- Keep dust and splashes (IP54) out of a small robot joint, between its housing and a plastic cover that is opened for service.
- The housing's rim is a tube, 106 mm outside and 99 mm inside, cut off at a 16° slant. Datum: the centre of this slanted face.
- The cover's skirt is 2 mm thick and 106 mm outside at the datum's height, and narrows toward the cover's top by 1° a side.
- The gap between rim and cover is 2 mm, and can vary by 0.2 mm either way.
- Four small screws hold the cover, so the seal must yield easily.
- It stays on the housing when the cover comes off, and must not show outside.
- 1,500 a year.

The gap varies by a tenth and the cover is soft, so the seal has to be compliant. Closed-cell EPDM sponge takes this up with little force, and it is die cut from sheet with an adhesive back that keeps it on the rim.

It is 3 mm thick. In the 2 mm gap it is squeezed by a third, and between 27 and 40% at the ends of the tolerance, so it always seals.

A slanted cut through a tube is an ellipse, so both outlines are ellipses, longer by 1 / cos 16°. Outside it measures 109.6 × 105.4 mm, which is 0.3 mm inside the rim on the short axis. Inside it is 101.9 × 98 mm, 0.5 mm beyond the rim's inner edge. The resulting strip, about 3.7 mm wide, meets all but the outer 0.3 mm of the 2 mm skirt on the short axis. Across the slanted gap the skirt sits 2 × tan 16° = 0.6 mm uphill of the strip. With the skirt's taper, this leaves its outer 0.6 mm bare at the high end, where 1.5 mm still seals, and brings the strip flush with the skirt's outside at the low end.

The 2 mm gap is open and the strip lies only about 0.3 mm deep in it, so under a plain skirt its edge shows all round. A strip that has to meet a 2 mm skirt can't lie deep enough to hide, so the cover's designer is asked for a lip over the gap. It is 1 mm thick and 108 mm inside, and stands on a 1 mm thick flange level with the skirt's edge. It reaches 5 mm past that edge and so overlaps the rim by 3 mm, or 2.8 mm at the widest gap. At the low end the free strip leans out by 3 × sin 16° = 0.8 mm, to 53.5 mm from the tube's axis. The lip, at 54 mm, passes it with 0.5 mm to spare when the cover goes on, so the seal needs no change. Until the cover has this lip, the seal shows and that need is missed.

The model, in FreeCAD:

```python
"""Wrist gasket."""

import math
import FreeCAD as App
import Part
from FreeCAD import Vector

SEAM_SLANT = 16
GASKET = 3

# J4 to J6
d = 106
wall = 3.5


def gasket_ellipses(d, wall):
    return [(size / 2 / math.cos(math.radians(SEAM_SLANT)), size / 2) for size in (d - 0.6, d - 2 * wall - 1)]


def elliptic_disc(major, minor):
    edge = Part.Ellipse(Vector(0, 0, 0), major, minor).toShape()
    return Part.Face(Part.Wire([edge])).extrude(Vector(0, 0, GASKET))


outside, inside = gasket_ellipses(d, wall)
result = elliptic_disc(*outside).cut(elliptic_disc(*inside))

Part.show(result)
```
